A welding robot carries its wire spool behind the turret. Design the beam between two steel plates that are already settled; it gets welded to both.

Datum: the point where the beam's centre line meets the foot plate's flat top. The spool's axle lies 342 behind and 222 above, horizontal and square to the beam. The foot plate offers a land 112 long and 70 wide round the datum. The head plate is 70 wide, stands upright 25 mm to the spool's side of the centre line, and runs from the axle 125 mm down toward the datum. Behind it, keep 30 mm round the axle free for a screw head and a wire guide.

The worst load is 360 N down, a full spool with a man leaning on it, acting 94 mm to the side of the centre line. The turret swings it hard all day. 150 a year.

A straight line from the foot to the axle rises at 33°, so a single piece of square tube will do, with no bend. The tube is 50 × 50 × 4 in S355. Its flat side lies against the head plate, 25 mm off the centre line, and gives long straight welds.

At the foot the load makes 360 × 0.342 = 123 N m. The section modulus is about 9.5 cm³, so the stress is 13 MPa. A closed section also takes the twist from the sideways offset, which an angle or a flat would answer with sway. The 4 mm wall is comfortable to weld to thick plate.

The lower end is sawn at 33° to the tube's axis and stands flat on the foot plate, 92 long there, inside the land. The upper end is cut square, 45 short of the axle, clear of the screw head and the guide. Two saw cuts make the part.

CAD program (CadQuery, mm):

```python
"""Spool arm. The origin is the datum; z runs up the tube's centre line to the axle, 33 degrees above level once fitted, and the head plate lies on the -y side."""

import math
import cadquery as cq

LUG_Z = (280, 300)
SPOOL_SPOT = (-412, 534)
STAND_T = 12
STAND_TUBE = (50, 4, 8)
STAND_SLOPE = 33
STAND_SHORT = 45
STAND_LOW = LUG_Z[1] + STAND_T
STAND_RISE = (SPOOL_SPOT[1] - STAND_LOW) / math.sin(math.radians(STAND_SLOPE))  # along the tube, from its foot to the spindle
STAND_LENGTH = STAND_RISE - STAND_SHORT

size, wall, corner = STAND_TUBE
bore = (
    cq.Workplane("XY", origin=(0, 0, -size))
    .rect(size - 2 * wall, size - 2 * wall)
    .extrude(STAND_LENGTH + size)
    .edges("|Z")
    .fillet(corner - wall)
)

# everything below the sloping foot
drop = size / math.tan(math.radians(STAND_SLOPE))
below = (
    cq.Workplane("XZ")
    .polyline([(-size, drop), (size, -drop), (-size, -drop)])
    .close()
    .extrude(size, both=True)
)

arm = (
    cq.Workplane("XY", origin=(0, 0, -size))
    .rect(size, size)
    .extrude(STAND_LENGTH + size)
    .edges("|Z")
    .fillet(corner)
    .cut(bore)
    .cut(below)
)

result = arm
```
